A feed motor drives its leadscrew through an ISO 5296 section H belt, 12.7 pitch and 25.4 wide. We need the 26-tooth pulley, to ISO 5294, for the motor shaft. The other pulley guides the belt sideways.

Datum is the pulley's front face, z toward the motor. The belt's middle runs at z 17. The shaft is 34.99 mm, smooth, without keyway, and reaches from z 2 to beyond the pulley; the front of the motor's register is at z 78. The motor is withdrawn through a 114.3 mm bore with the pulley on.

Two pairs of taper locking rings, 35 × 40 × 7 each, grip shaft and pulley. A clamp plate presses them through a nose that enters 8 mm, drawn by four M8 × 25 screws on a 54 circle, of which 13.5 mm reach past the datum.

Peak torque is 98 N m, reversing, and belt pull 2,000 N. Coolant mist. 1,500 yearly.

Twenty-six teeth at 12.7 pitch give a pitch diameter of 105.1 mm and an outside of 103.7, which passes the 114.3 bore.

C45 bar suits the loads: reversing teeth, and a hub that the taper rings try to burst. It is turned, then the grooves are hobbed, 3.05 deep with 20° flanks and 1.6 mm radii at tip and root. At this quantity a hob soon earns back its price over a cutter, which would mill 39,000 grooves a year one at a time; a sintering tool would not.

The rim is 34 mm wide, 4.3 more than the belt on each side, and has no flanges.

The ring seat is 40 mm across and 22 deep: 14 for the rings and 8 for the nose. The rings thus lie from z 8 to 22, under the belt's middle, so its pull hardly tilts the pulley.

Behind them a 35.02 bore runs on to z 60 in a 58 mm hub. That slip fit guides the pulley along 38 mm of shaft. The M8 threads are 16 deep, 2.5 more than the screws use.

CAD program (CadQuery, mm):

```python
"""Pulley."""

import math
import cadquery as cq

SLIP = 0.03  # clearance of the slip fit, added to the bore
EDGE = 0.4  # the break on cut edges that a hand meets
TAP_DRILL = {3: 2.5, 4: 3.3, 5: 4.2, 6: 5, 8: 6.8}
PITCH = {3: 0.5, 4: 0.7, 5: 0.8, 6: 1, 8: 1.25}
DRILL_POINT = 140
SHAFT_D = 35
NOSE_D = SHAFT_D - 0.01  # h6, as the locking rings ask; the pulley has the clearance
PULLEY_D = 103.7
PULLEY_W = 34
PULLEY_HUB_D = 58
PULLEY_L = 60
TEETH, GROOVE_DEPTH, GROOVE_FOOT, GROOVE_FLANK, GROOVE_R = 26, 3.05, 4.2, 20, 1.6
LOCK_RING, LOCK_SEAT, PULLEY_BORE = (SHAFT_D, 40, 7), 22, NOSE_D + SLIP  # 20 N m on each clamp screw holds 300 N m
CLAMP_SCREW_CIRCLE = 54
CLAMP_M = 8
CLAMP_PHASE = 30
CLAMP_THREAD = 16


def ring_of(circle, angles):
    """Places on a bolt circle."""
    return [(circle / 2 * math.cos(math.radians(a)), circle / 2 * math.sin(math.radians(a))) for a in angles]


SQUARE = (0, 90, 180, 270)
CLAMP_HOLES = ring_of(CLAMP_SCREW_CIRCLE, [CLAMP_PHASE + a for a in SQUARE])


def pulley_section():
    """The half section of the turned piece, in the XZ plane."""
    mouth, rim, hub = LOCK_RING[1] / 2, PULLEY_D / 2, PULLEY_HUB_D / 2
    bore = PULLEY_BORE / 2
    return (
        cq.Workplane("XZ")
        .moveTo(mouth + 0.5, 0)
        .lineTo(rim - 1, 0)
        .lineTo(rim, 1)
        .lineTo(rim, PULLEY_W - 1)
        .lineTo(rim - 1, PULLEY_W)
        .lineTo(hub + 1, PULLEY_W)
        .tangentArcPoint((hub, PULLEY_W + 1), relative=False)
        .lineTo(hub, PULLEY_L - 0.8)
        .lineTo(hub - 0.8, PULLEY_L)
        .lineTo(bore + 0.8, PULLEY_L)
        .lineTo(bore, PULLEY_L - 0.8)
        .lineTo(bore, LOCK_SEAT + 0.2)
        .lineTo(bore + 0.2, LOCK_SEAT)
        .lineTo(mouth, LOCK_SEAT)
        .lineTo(mouth, 0.5)
        .close()
    )


def drilled(m, thread):
    """How deep the tap drill's full diameter goes for a thread of that length."""
    return thread + 2 * PITCH[m]


def tapped(m, thread):
    """The tool that leaves a blind tapped hole from z = 0 upward, with the drill's point."""
    core, bottom = TAP_DRILL[m], drilled(m, thread)
    point = core / 2 / math.tan(math.radians(DRILL_POINT / 2))
    return (
        cq.Workplane("XZ")
        .polyline([(0, 0), (m / 2, 0), (m / 2, thread), (core / 2, thread), (core / 2, bottom), (0, bottom + point)])
        .close()
        .revolve(360, (0, 0, 0), (0, 1, 0))
    )


def pulley_rim():
    """The outline of the teeth: straight flanks, rounded at tip and root."""
    root, flare = PULLEY_D / 2 - GROOVE_DEPTH, math.tan(math.radians(GROOVE_FLANK))
    outside, foot = root + 2 * GROOVE_DEPTH, GROOVE_FOOT / 2
    mouth = foot + 2 * GROOVE_DEPTH * flare
    return (
        cq.Sketch()
        .circle(PULLEY_D / 2)
        .parray(0, 0, 360, TEETH)
        .polygon([(root, -foot), (outside, -mouth), (outside, mouth), (root, foot), (root, -foot)], mode="s")
        .reset()
        .vertices()
        .fillet(GROOVE_R)
        .reset()
    )


clamp_tool = tapped(CLAMP_M, CLAMP_THREAD).val()
clamp_holes = cq.Workplane("XY").pushPoints(CLAMP_HOLES).eachpoint(lambda loc: clamp_tool.moved(loc))

pulley = (
    cq.Workplane("XY")
    .placeSketch(pulley_rim())
    .extrude(PULLEY_W)
    .faces("|Z")
    .edges()
    .chamfer(EDGE)
    .union(cq.Workplane("XY").circle(PULLEY_HUB_D / 2 + 2).extrude(PULLEY_L))
    .intersect(pulley_section().revolve(360, (0, 0, 0), (0, 1, 0)))
    .cut(clamp_holes)
)

result = pulley
```
